A ball launcher sits on a steel plate that rests partly on the end of a table and partly overhangs it. This part, fixed under that plate, reaches beneath the table and carries the clamping screw.

- Datum: the plate's underside, and the table's end face.
- Table tops up to 50 mm thick.
- Screw: M8, 19 mm in from the end face, pressing upward. Its thrust pad is 7 mm high. Its weld nut is 6.5 mm high and 14 mm across flats, with a 10.4 mm pilot, and sits on top of this part.
- Hand-tightened to 1.5 N m, the screw presses with about 940 N.
- Plate: 4 mm steel, at least 85 mm wide here. A large hole in it begins 59 mm behind the end face.
- The joint to the plate is permanent; the pair is painted together.
- Indoor use, often clamped and released.
- 20,000 a year.

Adding up the stack gives the jaw's depth: 50 mm of table, 7 mm of pad and 6.5 mm of nut make 63.5 mm, and 1.5 mm of play puts its upper face 65 mm below the plate. At the bare 63.5 mm a 50 mm table would have no play to slide in, and a jaw bent slightly high would shut it out.

The part is a Z bent from one strip, 60 mm wide and 5 mm thick. The screw acts 21.5 mm from the middle of the upright leg, so the leg sees 940 x 21.5 = 20.2 N m. Its section modulus is 60 x 5² / 6 = 250 mm³, and the stress 81 MPa, far below the 355 MPa yield of S355. At 3 mm it would be 214 MPa, and the jaw would give far more under the screw.

The top leg runs back to 50 mm behind the table's end, short of the plate's hole, and is welded under the plate. The jaw reaches 36 mm under the table. Both bends have a 7.5 mm inner radius, which leaves flat metal under the nut. A 10.5 mm hole takes the nut's pilot.

At this volume one die blanks the strip, a brake makes the two bends, and a second die then pierces the hole. Its edge is only 6.3 mm from the start of the lower bend. A hole pierced in the flat strip should keep twice the thickness, 10 mm, or the bend pulls it out of round, and the nut's pilot has just 0.1 mm of play. Nothing stands above the jaw, so the punch can come straight down.

CAD program (build123d, mm):

```python
"""Bracket clamp. A Z of strip: its top leg is welded under the plate, its jaw reaches under the table.

Origin on the plate's top, 107 mm behind the table's end face: the plate's underside is at z = -4, the end face at y = -107.
The table lies toward -y, and z points up.
"""

from build123d import *

PLATE_T = 4
PLATE_R = 6
CLAMP_HOLE_D = 10.5
CLAMP_T, CLAMP_W, CLAMP_Y, CLAMP_DROP, CLAMP_TOP_L, CLAMP_JAW_L, CLAMP_BEND_R = 5, 60, -102, 69, 45, 41, 7.5  # the drop leaves a 50 mm table 1.5 mm of play
CLAMP_SCREW_Y = -126

t, r, top = CLAMP_T, CLAMP_BEND_R, -PLATE_T
with BuildPart() as clamp:
    with BuildSketch(Plane.YZ):
        with BuildLine():
            FilletPolyline((CLAMP_Y + CLAMP_TOP_L, top - t), (CLAMP_Y, top - t), (CLAMP_Y, -CLAMP_DROP - t), (CLAMP_Y - CLAMP_JAW_L, -CLAMP_DROP - t), radius=[r, r + t])
            FilletPolyline((CLAMP_Y + CLAMP_TOP_L, top), (CLAMP_Y - t, top), (CLAMP_Y - t, -CLAMP_DROP), (CLAMP_Y - CLAMP_JAW_L, -CLAMP_DROP), radius=[r + t, r])
            Line((CLAMP_Y + CLAMP_TOP_L, top - t), (CLAMP_Y + CLAMP_TOP_L, top))
            Line((CLAMP_Y - CLAMP_JAW_L, -CLAMP_DROP - t), (CLAMP_Y - CLAMP_JAW_L, -CLAMP_DROP))
        make_face()
    extrude(amount=CLAMP_W / 2, both=True)
    ends = clamp.edges().filter_by(Axis.Z).group_by(Axis.Y)
    fillet(ends[0] + ends[-1], PLATE_R)
    with Locations((0, CLAMP_SCREW_Y, -CLAMP_DROP)):
        Cylinder(CLAMP_HOLE_D / 2, 3 * t, mode=Mode.SUBTRACT)

result = clamp.part
```
